- Covers the cable-side contacts of a three-pole, 690 V fuse switch and quenches the switching arc there.
- Datum: middle bar's front face; y up, z outward. Poles at x = -33, 0, 33.
- Contacts start at y = 31 and end at z = 66.7. Blades 6 mm thick swing out of them almost straight outward; shut, their ends lie at y = 39.2. The largest fuse body swings out as far as y = 29.4.
- Switch body: walls' inner faces at x = ±50.25, tops at z = 67; catch windows with upper edges at z = 54.5, at y = 45 and 87.5; barriers 2.5 thick at x = ±16.5, as high as the walls. Below y = 36.5 the barriers rise on as fins, up to z = 90; beyond y = 91.6 they end at z = 52. A sill at y = 29.5 to 30.8 ends at z = 50.
- Three steel plates a pole, 18 x 16 x 1 mm, each with a slot 9 wide and 10 deep for the blade, must be held for good.
- The shut carrier rests at z = 71, x = ±42.5, y = 82 to 89. It leaves room to z = 84 as far as y = 60, but for 1.6 mm barriers at x = ±16.5 that reach back to z = 75, and 1.4 mm lips at x = ±49.3 that reach back to z = 69.6 as far as y = 55.
- A touch guard, back face at z = 59, ends at y = 95; this cover may come off only after it.
- Cables leave upward. 4,000 a year.

The cover is one moulding in PA6-GF30 V0, which stands heat and does not feed a flame. A 2 mm plate lies on the body's walls, with a raised panel at z = 71 for the carrier to rest on.

Over each contact stands an arc chute up to z = 82, with a blade slot 6.3 mm wide. The three plates slide into grooves from the open side. Ribs beside the grooves' mouths are then spread over them with a hot punch, so no plate can work loose into live parts. The ribs are moulded 1.3 mm wide, clear of the grooves, and 2.4 mm high, which gives the punch enough for a head 2.8 mm wide and 1.1 mm high. Moulded at the head's width, they would shut the plates out. Behind the chute a duct turns the gas back down into its own pole, away from the hand and from the next phase.

Aprons hang in front of the contacts. The end wall has a break-out flap for each cable.

Four snap legs catch in the body's windows. Their barbs are ramped, so a screwdriver in the panel's notch lifts the cover off. Two lugs reach to y = 101, 6 mm behind the guard's edge, and bar that until the guard is gone.

CAD program (CadQuery, mm):

```python
"""Upper shroud."""

import cadquery as cq

DRAFT = 0.5
GUARD_BACK = 125
FIELD_HALF = 98
PHASE_FACE = 66
SWITCH_HALF_W = 52.75
POLE_PITCH = 33
POLES = (-POLE_PITCH, 0, POLE_PITCH)
BARRIERS = (-POLE_PITCH / 2, POLE_PITCH / 2)
SWITCH_WALL = 2.5
BARRIER_STEP = 52
FIN_FOOT = 36.5
STRAP_T = 3
STRAP_Z = 31
STRAP_TOP = STRAP_Z + STRAP_T
DECK_TOP = STRAP_TOP + SWITCH_WALL
BAY_END = 29.5
BAY_WALL = 1.3
BAY_SILL = 50
SHROUD_Z, SHROUD_T, SHROUD_END = 67, 2, 94
PANEL_Z, PANEL_HALF, PANEL_Y = 71, 49.5, (56, 91)
PRY_NOTCH_W = 10
FLAP_HALF, FLAP_ROOT, FLAP_SLIT = 11, 64, 2.6
JAW_RIB_X, JAW_RIB_T, JAW_RIB_H = 9, 1.5, 6
SHROUD_CATCH_Y, SHROUD_CATCH_Z, SHROUD_CATCH_W, SHROUD_BARB, SHROUD_RAMP = (45, 87.5), 54.5, 6, 0.8, 0.7
SHROUD_LUG_W, SHROUD_LUG_TOP = 7, GUARD_BACK - PHASE_FACE - 0.5  # behind the guard
BLADE_SLOT, BLADE_SLOT_END, BLADE_LEAD_IN = 6.3, 42, 1
CHUTE_HALF, CHUTE_END, CHUTE_TOP, CHUTE_VENT_W, DUCT_END = 10.7, 50, 82, 10, 57.5
ARC_PLATE_W = 18
ARC_PLATE_L = 16
ARC_PLATE_T = 1
ARC_PLATE_Z = (70.5, 74, 77.5)
CHUTE_START, ARC_GROOVE_X, ARC_GROOVE_DEPTH = CHUTE_END - SHROUD_T - ARC_PLATE_L, ARC_PLATE_W / 2 + 0.2, 1.5
STAKE_RIB_T, STAKE_HEAD_T = 1.3, 1.1  # a rib beside the grooves' mouths, and the head that is made of it
BLADE_T = 6
ORIGIN = [(0, 0)]
AT_POLES = [(x, 0) for x in POLES]
AT_BARRIERS = [(x, 0) for x in BARRIERS]


def pad(x0, x1, y0, y1, start, end, draft=DRAFT, plane="XY", at=ORIGIN, r=0):
    """Extrudes a rectangle between two heights over a plane. It narrows toward the end by its draft, and r rounds its corners."""
    centres = [(x + (x0 + x1) / 2, y + (y0 + y1) / 2) for x, y in at]
    outline = (
        cq.Workplane(plane)
        .workplane(offset=start)
        .pushPoints(centres)
        .rect(x1 - x0 - 2 * r, y1 - y0 - 2 * r)
    )
    if r:
        outline = outline.offset2D(r)
    return outline.extrude(end - start, taper=draft)


def beside_poles(x, y=0):
    return [(pole + s * x, y) for pole in POLES for s in (-1, 1)]


def chute_hollows():
    """Rooms of the arc chutes, with grooves for the plates and vents into the ducts"""
    mouth, back, room = -CHUTE_START, SHROUD_T - CHUTE_END, ARC_GROOVE_X - ARC_GROOVE_DEPTH
    plates = [(x, z) for x in POLES for z in ARC_PLATE_Z]
    vent_top = ARC_PLATE_Z[-1] + ARC_PLATE_T + 0.2
    return (
        pad(-room, room, SHROUD_Z + SHROUD_T, CHUTE_TOP - SHROUD_T, mouth, back, plane="XZ", at=AT_POLES)
        .union(pad(-ARC_GROOVE_X, ARC_GROOVE_X, 0, ARC_PLATE_T + 0.2, mouth, back, 0, "XZ", plates))
        .union(pad(-CHUTE_VENT_W / 2, CHUTE_VENT_W / 2, ARC_PLATE_Z[0], vent_top, back, -CHUTE_END, 0, "XZ", AT_POLES))
    )


def chute_stakes():
    """Ribs on both sides of each chute's mouth, as moulded. Once the plates are in, a hot punch spreads them across the grooves"""
    height = STAKE_HEAD_T * (STAKE_RIB_T + ARC_GROOVE_DEPTH) / STAKE_RIB_T  # as much plastic as the head needs
    return pad(
        -STAKE_RIB_T / 2, STAKE_RIB_T / 2, SHROUD_Z + SHROUD_T, CHUTE_TOP - SHROUD_T,
        -CHUTE_START, height - CHUTE_START, 0, "XZ", beside_poles(ARC_GROOVE_X + STAKE_RIB_T / 2),
    )


def chute_ducts():
    """Ducts behind the vents, open to the back"""
    half = JAW_RIB_X - JAW_RIB_T / 2
    return pad(-half, half, CHUTE_END - 0.15, DUCT_END - SHROUD_T, SHROUD_Z, CHUTE_TOP - SHROUD_T, at=AT_POLES)


def shroud_leg(inner):
    """Section of a snap leg. With its ramp the barb lets go at a pull"""
    face, tip = SHROUD_Z + SHROUD_T, SHROUD_CATCH_Z - 3.5
    return [
        (inner - 1.6, face),
        (inner, face),
        (inner, SHROUD_CATCH_Z),
        (inner + SHROUD_BARB, SHROUD_CATCH_Z - SHROUD_RAMP),
        (inner - 0.3, tip),
        (inner - 1.4, tip),
    ]


def make_shroud():
    """Cover over the jaws at the upper end of the switch."""
    face, inner, edge = SHROUD_Z + SHROUD_T, SWITCH_HALF_W - SWITCH_WALL - 0.2, SWITCH_HALF_W - 0.3
    bay = (POLE_PITCH - SWITCH_WALL) / 2 - 0.2
    ends = [(x, SHROUD_END) for x in POLES]
    barrier_ends = [(x, SHROUD_END) for x in BARRIERS]

    shroud = pad(-edge, edge, BAY_END, SHROUD_END, SHROUD_Z, face, 0, r=0.6)
    shroud = shroud.cut(pad(-SWITCH_WALL / 2, SWITCH_WALL / 2, 0, FIN_FOOT + 0.3, SHROUD_Z, face, 0, at=AT_BARRIERS))

    # Raised panel, on ribs over the barriers, with a notch for a screwdriver
    shroud = (
        shroud
        .union(pad(-PANEL_HALF, PANEL_HALF, *PANEL_Y, face, PANEL_Z, 10, r=1.5))
        .cut(pad(2.5 - PANEL_HALF, PANEL_HALF - 2.5, PANEL_Y[0] + 2.5, PANEL_Y[1] - 3.5, SHROUD_Z, PANEL_Z - SHROUD_T, 0, r=1))
        .union(pad(-1, 1, *PANEL_Y, SHROUD_Z, face, 0, at=AT_BARRIERS))
        .cut(pad(-PRY_NOTCH_W / 2, PRY_NOTCH_W / 2, PANEL_Y[1] - 1, PANEL_Y[1] + 0.8, PANEL_Z, SHROUD_Z, 0))
    )

    # End wall, astride the barriers, with a break-out flap for each cable
    shroud = (
        shroud
        .union(pad(0.3 - inner, inner - 0.3, SHROUD_END - SHROUD_T, SHROUD_END, SHROUD_Z, DECK_TOP + 1))
        .cut(pad(-FLAP_SLIT / 2, FLAP_SLIT / 2, -3, 3, DECK_TOP, FLAP_ROOT, at=beside_poles(FLAP_HALF, SHROUD_END)))
        .cut(pad(-FLAP_HALF, FLAP_HALF, -0.6, 0.6, FLAP_ROOT - 1, FLAP_ROOT, 0, at=ends))
        .cut(pad(-1.5, 1.5, -3, 3, DECK_TOP, BARRIER_STEP + 0.3, at=barrier_ends))
    )

    # Two lugs reach behind the touch guard, so that the shroud comes off only after it
    shroud = shroud.union(
        pad(-SHROUD_LUG_W / 2, SHROUD_LUG_W / 2, SHROUD_END - 1, FIELD_HALF + 3, SHROUD_LUG_TOP, SHROUD_LUG_TOP - SHROUD_T, 0, at=AT_BARRIERS)
    )

    # Aprons before the jaws, ribs beside them, and four snap legs
    shroud = (
        shroud
        .union(pad(-bay, bay, BAY_END, BAY_END + BAY_WALL, SHROUD_Z, BAY_SILL + 0.3, at=AT_POLES))
        .union(pad(-JAW_RIB_T / 2, JAW_RIB_T / 2, BAY_END + 0.5, PANEL_Y[0], SHROUD_Z, SHROUD_Z - JAW_RIB_H, at=beside_poles(JAW_RIB_X)))
    )
    for side in (-1, 1):
        for y in SHROUD_CATCH_Y:
            leg = (
                cq.Workplane("XZ", origin=(0, y, 0))
                .polyline([(side * x, z) for x, z in shroud_leg(inner)])
                .close()
                .extrude(SHROUD_CATCH_W / 2, both=True)
            )
            shroud = shroud.union(leg)

    # Arc chutes. A duct turns each one's gas back into its own pole, from which it leaves behind the guard
    shroud = (
        shroud
        .union(pad(-CHUTE_HALF, CHUTE_HALF, CHUTE_START, DUCT_END, face, CHUTE_TOP, at=AT_POLES))
        .cut(chute_hollows())
        .cut(chute_ducts())
    )

    # Slots for the blades, with a lead-in
    slot = (-BLADE_SLOT / 2, BLADE_SLOT / 2, BAY_END - 5, BLADE_SLOT_END)
    slot_r = (BLADE_SLOT - BLADE_T) / 2 + 0.5
    for start, end, draft in (
        (SHROUD_Z, BAY_SILL, -DRAFT),
        (SHROUD_Z, CHUTE_TOP, -DRAFT),
        (CHUTE_TOP - BLADE_LEAD_IN, CHUTE_TOP, -45),
    ):
        shroud = shroud.cut(pad(*slot, start, end, draft, at=AT_POLES, r=slot_r))
    return shroud


result = make_shroud().union(chute_stakes())
```
